Four of these posts hold the deck of a floor cleaning robot above its base plate. Taking the plate's top as zero, the deck's underside lies at 70 mm. The plate offers each post two M4 threads 20 mm apart; the deck has two 4.5 mm clearance holes, also 20 mm apart, but shifted 22 mm sideways from the threads. The posts are screwed down from above before the deck goes on, and the deck's screws are also driven from above, with no access below. The load is 220 N of tanks, battery and structure plus 300 N from a leaning hand, and one post may take half of it, 260 N. It is damp inside. The shop needs 6,000 a year.

The two hole pairs lie 22 mm apart sideways, so a Z section joins them directly: a foot one way, a flange the other, and a web midway. The foot's screws stay open to a driver from above, which a C section would cover with its own top flange.

It is 2 mm DC01 sheet, laser cut, bent twice and zinc plated against the damp. At 6,000 a year this needs no press tool. The post is 36 mm wide, which leaves 8 mm beside each hole's centre. With 260 N acting 11 mm from the web, the bend sees 260 × 11 / 24 mm³ = 119 MPa, which soft steel bears.

The foot has 4.5 mm clearance holes. The top flange has 5.4 mm holes for self-clinching M4 nuts, since nobody can hold a nut under the deck. Both flanges are 18 mm long from the web's middle, and the nuts sit clear of the bend.

The part in OpenSCAD (millimetres):

```openscad
// Upright. z = 0 is the floor; the base plate's top, the brief's zero, is at z = 71.

$fn = 96;
eps = 0.01;

CLEAR = 4.5;  // clearance hole for an M4 screw
SHEET = 2;
BASE_Z = [68, 71];
DECK_Z = [141, 143];
FLANGE = 18;
CLINCH = 5.4;  // hole for an M4 self-clinching nut
UPRIGHT_W = 36;
UPRIGHT_PITCH = 10;
FLANGE_HOLE = 11;

length = UPRIGHT_W;
low = BASE_Z[1];
high = DECK_Z[0];
places = [-UPRIGHT_PITCH, UPRIGHT_PITCH];
way = -1;

function arc(centre, r, start, end, steps = $fn / 4) =
    [for (i = [0:steps])
        let (a = start + (end - start) * i / steps)
        centre + r * [cos(a), sin(a)]];

// The side view of the bent sheet, with an inside radius of one thickness.
module side_view() {
    inside = SHEET;
    outside = 2 * SHEET;
    low_bend = [SHEET / 2 - outside, low + outside];
    high_bend = [outside - SHEET / 2, high - outside];

    polygon(concat(
        [[-FLANGE, low]],
        arc(low_bend, outside, -90, 0),
        arc(high_bend, inside, 180, 90),
        [[FLANGE, high - SHEET], [FLANGE, high]],
        arc(high_bend, outside, 90, 180),
        arc(low_bend, inside, 0, -90),
        [[-FLANGE, low + SHEET]]
    ));
}

module holes(y, d, start, end) {
    for (x = places)
        translate([x, y, start - eps])
            cylinder(d = d, h = end - start + 2 * eps);
}

difference() {
    rotate([90, 0, 90])
        linear_extrude(height = length, center = true)
            side_view();
    holes(way * FLANGE_HOLE, CLEAR, low, low + SHEET);
    holes(-way * FLANGE_HOLE, CLINCH, high - SHEET, high);
}
```
